Two lift screws and their motor are held by this piece, on each side of a field robot's bridge. Datum: midway between the screws, at the underside of the cross tubes that carry it; x outward, y along the side, z up.

- Tubes: 40 wide, centred at y ±547, M5 threads at x −85 and −20, y ±538.5.
- Screws: x 0, y ±345. Each pushes up with 1,500 N at worst through a 32 bearing, in a cup with four M5 threads on a 44 circle. An 18 hub passes up.
- Motor: inboard, on a plate below with M5 threads at x −16 and +24, y ±48 from its axis. Screw heads reach 23 from the axis along x and along y. Two closed 820 belts, 24-tooth 5 mm pulleys. It slides 14 inboard, 12 outboard, and floats 1.5.
- Lowered, 40 square columns round the screws reach z −33. An M8 switch faces one from outside at y −345, z −40.

Sixty a year.

Each screw pushes 193.5 mm inside the tube threads, so the piece bends with 1,500 × 0.1935 = 290 N m. A flat 4 mm strip, 154 wide, would see 700 MPa. With two 52 mm flanges below it, the same sheet would see about 50 MPa at its weakest section, beside the switch hole, if the screws pushed midway between the flanges. They push 38 mm from the outer flange and 112 from the inner, so the outer one takes 112 / 150, three quarters instead of half, and sees about 75 MPa. 5052-H32 yields at about 160, so that holds. So it is a channel of 5052, 154 × 56 and 1,134 long, laser-cut and bent twice. Its flanges pass outside the columns.

The belts set the centres: (820 − 120) / 2 = 350. That puts the motor at x −59. A 78 × 52 window clears its screw heads, and four slots 8.5 wide let its plate slide 14 inward and 12 outward and float 1.5 each way.

The 26 holes pass the pulley hubs and leave metal for the bearing's outer ring to push on. Cup and tube holes are 6.6 for M5, so each cup is tightened where its screw stands. The switch sits in an 8.4 hole in the outer flange.

The model, in CadQuery:

```python
"""Lift channel. Carries one side's lift motor and both screw bearings; its origin is on the web, between the screws"""

import math
import cadquery as cq

BOTH = (-1, 1)


def ring_of(circle, angles):
    """Places on a bolt circle of that diameter about the z axis."""
    return [(circle / 2 * math.cos(math.radians(a)), circle / 2 * math.sin(math.radians(a))) for a in angles]


CLEARANCE = {3: 3.4, 4: 4.5, 5: 5.5, 6: 6.6}
LEG_X = 660
CROSS_Y = 547
CROSS_W = 40
BEARER_L = 2 * CROSS_Y + CROSS_W
PROFILE_W = 40
COLUMN = 40
COLUMN_Y = 345
COLUMN_TIE = 8.5
COLUMN_X = LEG_X - (PROFILE_W + COLUMN) / 2
CHANNEL_X, CHANNEL_T, CHANNEL_H = (506, 660), 4, 56
BELT_CENTRES = 350
LIFT_MOTOR_X = COLUMN_X - math.sqrt(BELT_CENTRES ** 2 - COLUMN_Y ** 2)
CUP_CIRCLE = 44
PULLEY_HOLE = 26
CUP_HOLE, CHANNEL_SCREWS_X = 6.6, (535, 600)  # each cup is tightened where its screw stands
LIFT_PLATE_SCREWS = [(x, s * 48) for x in (-16, 24) for s in BOTH]
BELT_SLIDE, BELT_FLOAT, MOTOR_WINDOW = (-14, 12), 1.5, 26
DIAGONALS = (45, 135, 225, 315)
SWITCH_DROP = 40

CHANNEL_SCREWS = [(x - COLUMN_X, s * (CROSS_Y - COLUMN_TIE)) for x in CHANNEL_SCREWS_X for s in BOTH]

inner, outer = (x - COLUMN_X for x in CHANNEL_X)
motor = LIFT_MOTOR_X - COLUMN_X
bend_r = CHANNEL_T + 1
slide = BELT_SLIDE[1] - BELT_SLIDE[0]
slide_middle = motor + sum(BELT_SLIDE) / 2
slot_w = CLEARANCE[5] + 2 * BELT_FLOAT

channel = (
    cq.Workplane("XZ", origin=(0, BEARER_L / 2, 0))
    .polyline([
        (outer, -CHANNEL_H),
        (outer, 0),
        (inner, 0),
        (inner, -CHANNEL_H),
        (inner + CHANNEL_T, -CHANNEL_H),
        (inner + CHANNEL_T, -CHANNEL_T),
        (outer - CHANNEL_T, -CHANNEL_T),
        (outer - CHANNEL_T, -CHANNEL_H),
    ])
    .close()
    .extrude(BEARER_L)
)
channel = channel.edges("|Y").edges(">>Z[-2]").fillet(bend_r)
channel = channel.edges("|Y").edges(">Z").fillet(bend_r + CHANNEL_T)

window = (
    cq.Workplane("XY", origin=(slide_middle, 0, -CHANNEL_T))
    .box(2 * MOTOR_WINDOW + slide, 2 * MOTOR_WINDOW, CHANNEL_T, centered=(True, True, False))
    .edges("|Z")
    .fillet(6)
)

result = (
    channel.cut(window)
    .copyWorkplane(cq.Workplane("XY"))
    .pushPoints([(0, s * COLUMN_Y) for s in BOTH])
    .hole(PULLEY_HOLE, CHANNEL_T)
    .pushPoints([(x, s * COLUMN_Y + y) for s in BOTH for x, y in ring_of(CUP_CIRCLE, DIAGONALS)])
    .hole(CUP_HOLE, CHANNEL_T)
    .pushPoints(CHANNEL_SCREWS)
    .hole(CUP_HOLE, CHANNEL_T)
    .pushPoints([(slide_middle + x, y) for x, y in LIFT_PLATE_SCREWS])
    .slot2D(slide + slot_w, slot_w)
    .cutBlind(-CHANNEL_T)
    .copyWorkplane(cq.Workplane("YZ", origin=(outer, 0, 0)))
    .pushPoints([(-COLUMN_Y, -SWITCH_DROP)])
    .hole(8.4, CHANNEL_T)
)
```
